Design the grip that opens and shuts a garden tap, often with wet fingers. Depths are in mm below the top end of the tap's stem.

- The stem ends in a 7 mm square with its corners turned to 8.4 mm, down to 5.7; below that it is a 9 mm round.
- An M4 hole in the stem's end is tapped 8.5 deep. The screw is a pan-head M4×8, its head 8 mm across.
- A fixed nut, 25.3 mm across its corners, reaches up to a depth of 10 and must not be touched.
- The handle turns inside a 60 mm circle, because a wall is near.
- Closing takes 1.5 N m; a hard hand gives 6 N m.
- It stays outdoors for years and must come off for service.
- 200,000 a year.

A tee with ball ends lets two fingers push on opposite sides. I make it 54 mm long with 9 mm balls, so 6 N m puts 133 N on each end. The round arms taper to about 5.5 mm at the hub: 133 N × 15.5 mm on 16.5 mm³ is 125 MPa, before counting the blend there. That calls for a sound, solid piece, so it is hot forged in brass CW617N, parted through the middle of the arms. It needs no plating outdoors.

The socket is milled 7.1 mm square, with 1.1 mm corner radii that clear the stem's turned corners. A countersunk mouth leads the square in. A shallow recess under the hub stands clear of the stem's shoulder, so the screw clamps a 1.5 mm web hard onto the stem's end. The screw's head sits in a second recess on top, and undoing it frees the handle. The balls hang 6.8 mm below the stem's end, clear of the nut.

The model, in FreeCAD:

```python
"""Handle. The origin is in the middle of the hub, on the arms' centreline, 2.3 mm below the stem's top end; Z points up."""

import FreeCAD as App
import Part
from FreeCAD import Vector
from math import cos, hypot, radians, sin, sqrt, tan

CHAMFER = 0.4
HEAD_D = 8
PLAY = 0.2  # of clearance holes and recesses
SPAN, HUB_D, TIP_D, ARM_TAPER, ARM_BLEND = 54, 14, 9, 6.5, 1.5
HUB_BELOW = 3.8
RECESS_D = 10.2
HUB_ABOVE, HEAD_SEAT, RECESS_DEPTH, DRAFT = 5, 3.8, 1, 5
SOCKET, SOCKET_R, SOCKET_MOUTH = 7.1, 1.1, 9.6  # the countersunk mouth leads the square in
WEB, WEB_HOLE = 1.5, 4.5  # the screw clamps the web onto the stem's end


def handle_forging():
    ball, taper = TIP_D / 2, radians(ARM_TAPER)
    tip = SPAN / 2 - ball  # centre of an arm's ball
    x, y = ball * cos(taper), tip - ball * sin(taper)  # where an arm's cone meets its ball

    # centre of the blend between hub and arm, then its ends on the arm and on the hub
    hub = HUB_D / 2
    across = ball - tip * sin(taper) + ARM_BLEND
    along = sqrt((hub + ARM_BLEND) ** 2 - across**2)
    blend_x = across * cos(taper) + along * sin(taper)
    blend_y = along * cos(taper) - across * sin(taper)
    arm_x, arm_y = blend_x - ARM_BLEND * cos(taper), blend_y + ARM_BLEND * sin(taper)
    scale = hub / hypot(blend_x, blend_y)
    hub_x, hub_y = blend_x * scale, blend_y * scale

    # middle of the blend's arc
    chord_x, chord_y = (arm_x + hub_x) / 2 - blend_x, (arm_y + hub_y) / 2 - blend_y
    scale = ARM_BLEND / hypot(chord_x, chord_y)
    mid_x, mid_y = blend_x + chord_x * scale, blend_y + chord_y * scale

    profile = [
        Part.Arc(Vector(0, -SPAN / 2, 0), Vector(ball, -tip, 0), Vector(x, -y, 0)),
        Part.LineSegment(Vector(x, -y, 0), Vector(arm_x, -arm_y, 0)),
        Part.Arc(Vector(arm_x, -arm_y, 0), Vector(mid_x, -mid_y, 0), Vector(hub_x, -hub_y, 0)),
        Part.Arc(Vector(hub_x, -hub_y, 0), Vector(hub, 0, 0), Vector(hub_x, hub_y, 0)),
        Part.Arc(Vector(hub_x, hub_y, 0), Vector(mid_x, mid_y, 0), Vector(arm_x, arm_y, 0)),
        Part.LineSegment(Vector(arm_x, arm_y, 0), Vector(x, y, 0)),
        Part.Arc(Vector(x, y, 0), Vector(ball, tip, 0), Vector(0, SPAN / 2, 0)),
        Part.LineSegment(Vector(0, SPAN / 2, 0), Vector(0, -SPAN / 2, 0)),
    ]
    wire = Part.Wire([curve.toShape() for curve in profile])
    handle = Part.Face(wire).revolve(Vector(0, 0, 0), Vector(0, 1, 0), 360)

    below = Part.makeBox(HUB_D, HUB_D, HUB_D, Vector(-hub, -hub, -HUB_BELOW - HUB_D))
    above = Part.makeBox(HUB_D, HUB_D, HUB_D, Vector(-hub, -hub, HUB_ABOVE))
    handle = handle.cut(below).cut(above)
    flats = [face for face in handle.Faces if isinstance(face.Surface, Part.Plane)]
    handle = handle.makeFillet(CHAMFER, [edge for face in flats for edge in face.Edges])

    # recess over the shank
    shank_recess = Part.makeCone(
        RECESS_D / 2,
        RECESS_D / 2 - RECESS_DEPTH * tan(radians(DRAFT)),
        RECESS_DEPTH,
        Vector(0, 0, -HUB_BELOW),
    )
    # recess for the screw's head
    head_recess = Part.makeCone(
        HEAD_D / 2 + PLAY,
        HEAD_D / 2 + PLAY + HUB_ABOVE * tan(radians(DRAFT)),
        HUB_ABOVE,
        Vector(0, 0, HEAD_SEAT),
    )
    return handle.cut(shank_recess).cut(head_recess)


# square socket
socket = Part.makeBox(
    SOCKET, SOCKET, HUB_D, Vector(-SOCKET / 2, -SOCKET / 2, HEAD_SEAT - WEB - HUB_D)
)
corners = [edge for edge in socket.Edges if edge.BoundBox.ZLength > HUB_D / 2]
socket = socket.makeFillet(SOCKET_R, corners)
mouth = Part.makeCone(
    SOCKET_MOUTH / 2, 0, SOCKET_MOUTH / 2, Vector(0, 0, RECESS_DEPTH - HUB_BELOW)
)
web_hole = Part.makeCylinder(WEB_HOLE / 2, 2 * HUB_D, Vector(0, 0, -HUB_D))

result = handle_forging().cut(socket).cut(mouth).cut(web_hole)
Part.show(result)
```
